Job: give the first segment of a prosthetic finger a soft, grippy surface toward the palm, and close the open channel there, 5.6 mm wide, in which a spring works.

The segment is metal with rounded corners. From the knuckle pivot, x to the tip, y to the back:

- x 11: 13.2 wide, y −9.1 to 7.1
- x 17: 11.4 wide, y −7.8 to 6.3
- x 23: 10 wide, y −6.9 to 5.5
- x 32: 9.4 wide, y −6 to 4.5

Its front end slopes from (25, −9) through (29, −1.5) to (33.4, 8). Pockets can be cut in its flanks, up to 1 mm deep at their middle. Keep clear of the knuckle behind x = 10, and below y −9.6 as far as x = 15.5, where it stands when the finger is bent by 90°. The next finger is 17.5 mm away, centre to centre.

Gripping presses up to 50 N on it and drags it along the finger. Sweat, rain, −10 to 45 °C. Quantity: 600 a year.

Silicone stays soft at −10 °C and stands sweat, and it can be pressed round a core in the segment's own shape.

The skin is moulded 1 mm thick and keeps that over the metal, so the widest place is about 15.3 mm and neighbouring fingers keep about 2 mm between them. The inside is moulded 0.2 mm small on every side, so the sleeve sits stretched.

Drag along the finger is the load that would peel it. Silicone adhesive on the primed metal takes most of it: 50 N over some 350 mm² is 0.14 MPa, and such a bond holds 1 MPa or more. Two 4 mm studs on each side drop into pockets in the flanks, at x 16.5 and 22.5; they place the sleeve and back the adhesive up. Alone they would not hold: they reach in by 0.8 mm, so the drag would press on their sides with 4 MPa, and soft rubber would climb out of the pockets. The studs are short enough for the rubber to be pulled off the moulding core.

Seen from the side, it is a pad under the palm face with scalloped flanks, and one strap over the back near the front end. The pad covers the channel from about x 13.5 to the front end. The channel starts at x 10, so its rear 3.5 mm stay open to dirt: with the finger bent by 90°, the knuckle comes within 0.5 mm of the metal there, which leaves no room for the rubber outside it. This misses the job, and the pad must change: it needs a tongue 1 mm thick and as wide as the channel, which runs back to x 10 inside it, level with the metal, and is glued to the channel's sides. The knuckle then clears it by 0.5 mm, and the link under the spring, which comes down to y −4.3 there, by about 3 mm. The strap closes the loop at the front end, so the edges there cannot curl away; behind it the flanks end free, and their edges rely on the adhesive.

CAD program (build123d, mm):

```python
"""Finger sleeve."""

import functools
from build123d import *

STRETCH = 0.2  # rubber sleeves are smaller than what they grip, on each side
FIRST_ROWS = [(-5, 14.2, -9.3, 7.4, 3.5), (5, 14.2, -9.3, 7.4, 3.5), (11, 13.2, -9.1, 7.1, 3.7), (17, 11.4, -7.8, 6.3, 3.7), (23, 10, -6.9, 5.5, 3.4), (32, 9.4, -6, 4.5, 3)]
FIRST_END = 29
END_LEAN = 4.4
SLEEVE_T = 0.8
SLEEVE_KEYS, SLEEVE_KEY_Y, SLEEVE_KEY_D = [(16.5, 4.8), (22.5, 4.1)], -1.2, 4  # studs of the sleeve stand in pockets in both flanks: x, and the floor from the middle


def rod(at, way, d, length, mode=Mode.ADD):
    add(Solid.make_cylinder(d / 2, length, Plane(origin=at, z_dir=way)), mode=mode)


def bore(at, way, d, depth):
    rod(at, way, d, depth, Mode.SUBTRACT)


@functools.cache
def first_skin(grow=0.0):
    with BuildPart() as skin:
        for x, width, palm, back, corner in FIRST_ROWS[1:]:
            with BuildSketch(Plane.YZ.offset(x)):
                with Locations(((palm + back) / 2, 0)):
                    RectangleRounded(back - palm + 2 * grow, width + 2 * grow, corner + grow)
        loft()
        extrude(skin.faces().sort_by(Axis.X)[0], FIRST_ROWS[1][0] - FIRST_ROWS[0][0])
    return skin.part


def keyed_skin(grow=0.0):
    """With the pockets that key the sleeve."""
    with BuildPart(mode=Mode.PRIVATE) as skin:
        add(first_skin(grow))
        for x, floor in SLEEVE_KEYS:
            for way in (1, -1):
                bore((x, SLEEVE_KEY_Y, way * floor), (0, 0, way), SLEEVE_KEY_D, 3)
    return skin.part


def sleeve_side():
    """The sleeve seen from the side: a pad with a scalloped flank, and a strap over the back."""
    with BuildSketch() as side:
        with BuildLine():
            flank = Spline((10.5, -2), (14, 2.2), (19, 3.6), (24, 1.6))
            Polyline(flank @ 1, (26, 1.6), (28.5, 8), (FIRST_END + END_LEAN - 0.3, 8), (FIRST_END - 0.3, -1.4), (23.4, -11), (14.5, -11), flank @ 0)
        make_face()
    return side.sketch


with BuildPart() as sleeve:
    add(first_skin(SLEEVE_T))
    extrude(sleeve_side(), 10, both=True, mode=Mode.INTERSECT)
    add(keyed_skin(-STRETCH), mode=Mode.SUBTRACT)

result = sleeve.part
```
